Sits on a rover's deck around the cooling air's inlet and keeps standing water out of it. Datum: centre of the inlet on the deck.

- Deck opening: 36 mm diameter.
- A 40 mm fan hangs below the deck. Its four M3 screws, on a 32 mm square, come from above and pass through this part.
- A foam filter lies flat on top: 42 mm square, 32 mm bore.
- A hood covers the filter and is held by one M3 screw on the centre line. It must come off without loosening the fan. Inside, it leaves 42.4 mm for this part.
- Splashes and a few millimetres of water on the deck.
- As little obstruction to the air as possible.
- 20 a year.

Water on the deck is a few millimetres deep, so a wall 6 mm high stands above it. Its flat underside alone wouldn't seal, and standing water would seep through that joint into the inlet and the screw holes. So the part is bedded on a thin, unbroken bead of neutral-cure silicone along its outer edge, outside the four screw holes, before the screws are tightened. The land there is at least 3 mm wide. What squeezes out is wiped off flush, since the hood leaves only 0.2 mm on each side. The outline is 42 mm square to match the filter, with a 36 mm bore to match the deck.

The fan's screw heads would lift the filter if they stood on top. They sit in wells 6.2 mm wide and 3 mm deep, with 3 mm of floor left under them.

The hood needs a thread of its own in the middle of the air stream. A 9 mm hub there takes a brass M3 insert, carried by four spokes 2.5 mm wide. Hub and spokes cover about 200 of the bore's 1,018 mm², so four fifths stay open.

Wells, spokes and hub come out in one piece from sintered PA12, which needs no tooling for 20 a year.

The part in CadQuery (millimetres):

```python
"""Intake curb. Keeps the deck's water out of the fan's hole, and carries the filter and the hood; the fan's screws pass through it.
Its underside, z = 0, is bedded on silicone along the outer edge."""

import cadquery as cq

INSERT_D = 4
M3_CLEAR = 3.6
M3_WELL_D = 6.2
FAN_PITCH = 32
FAN_HOLE_D = 36
CURB_W, CURB_H, CURB_R, CURB_HUB_D, CURB_SPOKE_W, CURB_FLOOR = 42, 6, 5, 9, 2.5, 3
SIDES = (-1, 1)


def grid(dx, dy, x=0, y=0):
    """The four corners of a rectangle."""
    return [(x + i * dx / 2, y + j * dy / 2) for j in SIDES for i in SIDES]


FAN_HOLES = grid(FAN_PITCH, FAN_PITCH)

curb = (
    cq.Workplane("XY")
    .box(CURB_W, CURB_W, CURB_H, centered=(True, True, False))
    .edges("|Z")
    .fillet(CURB_R)
    .faces(">Z")
    .workplane(origin=(0, 0, CURB_H))
    .hole(FAN_HOLE_D)
    .union(cq.Workplane("XY").rect(CURB_W, CURB_SPOKE_W).extrude(CURB_H))
    .union(cq.Workplane("XY").rect(CURB_SPOKE_W, CURB_W).extrude(CURB_H))
    .union(cq.Workplane("XY").circle(CURB_HUB_D / 2).extrude(CURB_H))
)

result = (
    curb.faces(">Z")
    .workplane(origin=(0, 0, CURB_H))
    .hole(INSERT_D)
    .pushPoints(FAN_HOLES)
    .cboreHole(M3_CLEAR, M3_WELL_D, CURB_H - CURB_FLOOR)
)
```
